- Backs up the rear bumper plate of a 4.5 t site vehicle when it reverses into something.
- Datum: top of the chassis floor and the bumper plate's front face.
- The bumper plate is 6 mm structural steel and rises 162 mm above the floor.
- A steel cross wall, 195 mm high, stands 198.5 mm ahead of the bumper plate. The steel floor runs between the two.
- One stay stands 200 mm to each side of the vehicle's centre plane. The deck sheet is 207 mm above the floor there.
- Load: the wheels can push with 26.7 kN before they slip. The two stays share it, 13.3 kN each, lengthwise.
- Mud, rain and stones; 40 needed a year.

The stay is a strut between two plates with a floor under it, so a flat plate on edge does the job. I cut it from 6 mm S355 by laser, 198.5 mm long and 145 mm high, and weld it to the bumper plate, the cross wall and the floor. The powder coat goes on with the whole weldment.

The push gives 13,300 / (6 × 145) = 15 MPa. Taken as a free strut, the plate would buckle at π² × 210,000 / (198.5 / 1.73)² = 157 MPa, and the weld along the floor helps further. Thickness is therefore not critical, and 6 mm matches the bumper plate.

At 145 mm the stay backs the bumper to within 17 mm of its top edge and stays well under the deck. It needs no bends, holes or threads.

CAD program (FreeCAD, mm):

```python
"""Bumper stay. x runs forward, y up and z across; the bumper plate's front face is at x = 9 and the floor's top at y = 800."""

import FreeCAD as App
import Part
from FreeCAD import Vector

SKIN = 3
FRAME_PLATE = 25
RAIL_Z = 775
A1_Y, FOOT_Z = 420, 1035
ARM_PLATE = 40
WEB_Y = (A1_Y - 200, A1_Y + 200)
WEB = 25

PEDESTAL_Z = (RAIL_Z + FRAME_PLATE, FOOT_Z - ARM_PLATE)
BUMPER = 6

stay = Part.makeBox(
    WEB_Y[0] - WEB / 2 - (SKIN + BUMPER),
    945 - PEDESTAL_Z[0],
    BUMPER,
    Vector(SKIN + BUMPER, PEDESTAL_Z[0], -BUMPER / 2),
)

result = stay
Part.show(result)
```
